- Job: the stationary jaw of a locking clamp; it reaches round a flange and backs up one swivelling pad.
- Coordinates in mm from the moving jaw's pivot, y toward the tips, x away from the moving jaw.
- Held between two handle cheeks, 6.5 apart before riveting, by 6 mm rivets at (20.5, 13) and (18, −13). The rivets must draw the cheeks tight on it, yet leave a 6 mm moving jaw free between the same cheeks.
- That jaw has a boss of 9.5 radius at the datum, in the same plane.
- The handle's back joins the cheeks. Above y = −2 it is open for the jaw to pass; below, its inside is round and closes in toward the jaw's foot: from x = 29.4 to 27.5 on the middle plane, but from 27.0 to 25.1 at 3.15 to either side of it.
- Pad on a 5.85 mm pin at (69.5, 99); the back of its shoe is flat, 9 from the pin. It must tilt at least 20° toward the throat and 10° the other way, then stop.
- Work up to 120 thick must enter 50 past the pad centres.
- Load: 2 kN at the pad, toward +x.
- Spatter and damp. 20,000 a year.

This is a bent beam in one plane, so a flat blank is enough. I use C45 strip 6.3 mm thick. That fills the 6.5 mm channel closely enough for the rivets to pull the cheeks onto it, and leaves the 6 mm jaw 0.3 mm of play.

The limb bows outward to clear the work. At its inner bend it is 19.5 mm wide and sees 2000 × 69 / 399 = 346 MPa, with more at the hollow edge. Hardening to 42 HRC gives a yield of about 1100 MPa.

The root is hollowed to 10 mm radius round the datum, 0.5 mm clear of the moving boss. At the tip, two rounded corners stand farther from the pin than the shoe's back does, and so stop the pad at 28° toward the throat and 19° the other way.

The holes are drilled and reamed in one jig. After hardening, the jaw is tumbled, phosphated and oiled; the phosphate holds the oil that keeps off the damp.

CAD program (CadQuery, mm):

```python
"""Fixed jaw."""

from math import acos, atan2, cos, dist, sin
import cadquery as cq

A = (0, 0)
JAW_RIVETS = [(20.5, 13), (18, -13)]
FIXED_TIP = (69.5, 99)
JAW_T = 6
FIXED_JAW_T = JAW_T + 0.3  # the cheeks are riveted tight on it, and still leave the moving jaw free
JAW_RIVET_D = 6
PAD_PIVOT_D = 6
TIP = [(2.5, -8, 3), (5, 7, 2), (-2, 12, -6)]  # from a pad's pivot; its two corners end the pad's tilt
ROOT = [(16.8, -13, 8.2), (39.8, -7.8, -14)]  # of the fixed jaw, between the cheeks
FIXED_JAW = [*ROOT, (74.5, 49, 27.5), (75, 79, 23.5),
             *[(FIXED_TIP[0] - x, FIXED_TIP[1] + y, r) for x, y, r in reversed(TIP)],
             (70.5, 78, -9.5), (66.3, 54.5, -16), (11.5, 17.5, 5), (*A, -10)]


def outline(arcs):
    """The closed wire of the arcs and the tangents between them."""
    runs = []
    for (x0, y0, r0), (x1, y1, r1) in zip(arcs, [*arcs[1:], arcs[0]]):
        out = atan2(y1 - y0, x1 - x0) - acos((r0 - r1) / dist((x0, y0), (x1, y1)))
        runs.append(((x0 + r0 * cos(out), y0 + r0 * sin(out)), (x1 + r1 * cos(out), y1 + r1 * sin(out))))
    wire = cq.Workplane("XY").moveTo(*runs[0][0])
    for (_, end), (start, _) in zip(runs, [*runs[1:], runs[0]]):
        wire = wire.lineTo(*end).tangentArcPoint(start, relative=False)
    return wire.close()


jaw = (
    outline(FIXED_JAW)
    .extrude(FIXED_JAW_T / 2, both=True)
    .faces(">Z").workplane(origin=(0, 0, 0))
    .pushPoints(JAW_RIVETS)
    .hole(JAW_RIVET_D)
    .faces(">Z").workplane(origin=(0, 0, 0))
    .pushPoints([FIXED_TIP])
    .hole(PAD_PIVOT_D)
)

result = jaw
```
